The arm that turns a micro servo's rotation into the stroke of a 1 mm wire pushrod is needed 1,000,000 times a year, since each servo has one fitted and one spare. It fits a spline 4.78 mm across the ridges and 4.3 mm in the grooves, with 20 teeth; measured down from the spline's end, the teeth run for 3.0 mm, the servo's housing begins at 3.2 mm, and a central pilot hole 4.75 mm deep takes a 2 × 5 mm screw with a 3.8 mm head. The wire must hook in at up to 15 mm from the axis and at shorter reaches, and the servo stalls at 0.157 N·m, which is 10.5 N at 15 mm.

The user pushes this part on by hand and moves the wire between holes, so it needs some toughness and a spline that grips. PA6 gives both, and a mould forms the fine socket directly.

The socket is 0.04 mm tight over the ridges and as free in the grooves. It is 2.4 mm deep, which keeps the hub 0.8 mm off the housing. Between socket and screw head 0.8 mm of material remains, so the 5 mm screw reaches 4.2 mm into the pilot hole and stops short of its floor.

Six 1.1 mm holes at 2 mm pitch give reaches from 5 to 15 mm. The arm is 1.5 mm thick and tapers from the hub to 3.7 mm at the tip, as the bending moment falls. At the hub's edge the stress is 10.5 N × 11.25 mm / 7.8 mm³ = 15 MPa, well under nylon's yield of about 50.

The model, in CadQuery:

```python
"""Horn. Lies on its flat face, the arm along x and the socket upward."""

import math
import cadquery as cq

EDGE_R = 0.4
DRAFT = 0.5
LEAD_IN, SMALL_LEAD_IN = 0.3, 0.15
SPLINE_D = 4.8
SPLINE_ROOT = 4.3
SPLINE_TEETH = 20
SPLINE_TIGHT = 0.04
HUB_D, HUB_H = 7.5, 4.0
ARM_T, ARM_ROOT, ARM_TIP_D, ARM_L = 1.5, 6.2, 3.7, 16.8
HORN_HOLES, HORN_HOLE_D, HORN_FIRST, HORN_PITCH = 6, 1.1, 5.0, 2.0
HORN_BORE = 2.6
SOCKET_DEPTH = 2.4
RECESS_D, RECESS_DEPTH = 4.6, 0.8


def lean(height):
    """What the draft takes off a side over that height."""
    return height * math.tan(math.radians(DRAFT))


def polar(radius, degrees):
    return radius * math.cos(math.radians(degrees)), radius * math.sin(math.radians(degrees))


def spline_outline(tight=0.0):
    """The output's serration, smaller by tight over its ridges and larger by as much in its grooves."""
    pitch, ridge, groove = 360 / SPLINE_TEETH, SPLINE_D - 0.02 - tight, SPLINE_ROOT + tight
    flanks = [(-0.38, groove), (-0.12, ridge), (0.12, ridge), (0.38, groove)]
    return [polar(d / 2, pitch * (k + part)) for k in range(SPLINE_TEETH) for part, d in flanks]


def cone(bottom_r, top_r, z, height):
    """A cone about the z axis, standing at z."""
    profile = [(0, z), (bottom_r, z), (top_r, z + height), (0, z + height)]
    return cq.Workplane("XZ").polyline(profile).close().revolve(360, (0, 0), (0, 1))


def lead_in(diameter, size, z):
    """The chamfer at the mouth of a hole that runs down from z."""
    return cone(diameter / 2, diameter / 2 + size, z - size, size)


tip_x = ARM_L - ARM_TIP_D / 2
arm = (
    cq.Workplane("XY")
    .moveTo(0, -ARM_ROOT / 2)
    .lineTo(tip_x, -ARM_TIP_D / 2)
    .threePointArc((ARM_L, 0), (tip_x, ARM_TIP_D / 2))
    .lineTo(0, ARM_ROOT / 2)
    .close()
    .extrude(ARM_T)
)
hub = cone(HUB_D / 2, HUB_D / 2 - 2 * lean(HUB_H), 0, HUB_H)
horn = arm.union(hub).edges(">Z").fillet(EDGE_R)

socket = (
    cq.Workplane("XY", origin=(0, 0, HUB_H))
    .polyline(spline_outline(SPLINE_TIGHT))
    .close()
    .extrude(-SOCKET_DEPTH)
)
recess = cq.Workplane("XY").circle(RECESS_D / 2).extrude(RECESS_DEPTH)
bore = cq.Workplane("XY").circle(HORN_BORE / 2).extrude(HUB_H)
holes = (
    cq.Workplane("XY")
    .pushPoints([(HORN_FIRST + k * HORN_PITCH, 0) for k in range(HORN_HOLES)])
    .circle(HORN_HOLE_D / 2)
    .extrude(ARM_T)
)

result = (
    horn.cut(socket)
    .cut(lead_in(SPLINE_ROOT - SMALL_LEAD_IN, LEAD_IN + SMALL_LEAD_IN, HUB_H))
    .cut(recess)
    .cut(bore)
    .cut(holes)
)
```
